- Closes the end of a track rail and stops a wall printer's wheel there. Datum: middle of the rail's tread at its end; x outward from the track, z up, mm.
- Rail end: x ±22, underside z −28, lips up to z 5. M6 threads 15 deep at x ±16.5, z −14.
- Tyre: 125 diameter, x ±16, axle at z 62.4. It carries at least 75 N and must not climb over.
- An anti-tip skid passes at x −25 to −18.7, with its sole at z 6.5, and may land here.
- A limit sensor passes at x −68 to −52. At two of the four rail ends it needs a 6 × 8 magnet at x −45, z 38.
- Push: up to 160 N on one block.
- One shape for left and right, both ends. Dry rooms. 1,200 a year.

The stop has to be high enough that the wheel can't climb it. At 46 mm above the tread it meets the tyre 16.4 mm below the axle and 60.3 mm ahead, so climbing takes 75 × 60.3/16.4 = 276 N against a push of 160 N.

I laser-cut it from 9.53 mm 6061 plate. Every hole goes straight through, so the plate can be turned over and one shape fits all four rail ends.

A notch from x −28 to −16 lets the skid through with over 2 mm each side. Its floor is level with the rail's lips, so the skid can land there too. That leaves a tab 41 mm wide behind the tyre. The push bends it with 160 × 41 = 6,560 N mm, about 11 MPa.

A wing reaches inboard to x −50 for the magnet, 2 mm short of the passing sensor. The magnet is glued into a 6.1 mm hole. Two 6.6 mm holes take the M6 screws. The part is anodised.

The model, in FreeCAD:

```python
"""End block, drawn lying flat: x is as in the brief, y is the brief's z, and the plate's thickness runs along z."""

import FreeCAD as App
import Part
from FreeCAD import Vector

PLATE = 9.53
CLEAR = {3: 3.4, 4: 4.5, 5: 5.5, 6: 6.6, 8: 9}
TRACK_H = 28
TROUGH_H = 5
TRACK_PORT_X = 16.5
END_BLOCK_H, END_BLOCK_X, END_BLOCK_NOTCH, END_BLOCK_MAGNET = 46, (-50, 25), (-28, -16), (-45, 38)  # from the middle of the tread, -x inboard
MAGNET_HOLE = 6.1
BOTH = (-1, 1)


def drilled(d, depth, place):
    """A plain hole from the face down."""
    return Part.makeCylinder(d / 2, depth, place, Vector(0, 0, -1))


def rounded_plate(points, radii, thickness):
    """A polygon with a radius at the corners that have one."""
    outline = Part.makePolygon([Vector(x, y, 0) for x, y in points + points[:1]])
    plate = Part.Face(outline).extrude(Vector(0, 0, thickness))
    for radius in sorted(set(radii) - {0}):
        corners = [Vector(x, y, thickness / 2) for (x, y), r in zip(points, radii) if r == radius]
        edges = [e for e in plate.Edges if any((e.CenterOfMass - c).Length < 1e-4 for c in corners)]
        plate = plate.makeFillet(radius, edges)
    return plate


(wing, side), (inner, outer) = END_BLOCK_X, END_BLOCK_NOTCH
block = rounded_plate([(wing, -TRACK_H), (side, -TRACK_H), (side, END_BLOCK_H), (outer, END_BLOCK_H), (outer, TROUGH_H), (inner, TROUGH_H), (inner, END_BLOCK_H), (wing, END_BLOCK_H)],
                      [10, 3, 3, 3, 1.5, 1.5, 3, 3], PLATE)
for places, d in (([(s * TRACK_PORT_X, -TRACK_H / 2) for s in BOTH], CLEAR[6]), ([END_BLOCK_MAGNET], MAGNET_HOLE)):
    for x, z in places:
        block = block.cut(drilled(d, PLATE, Vector(x, z, PLATE)))

result = block
Part.show(result)
```
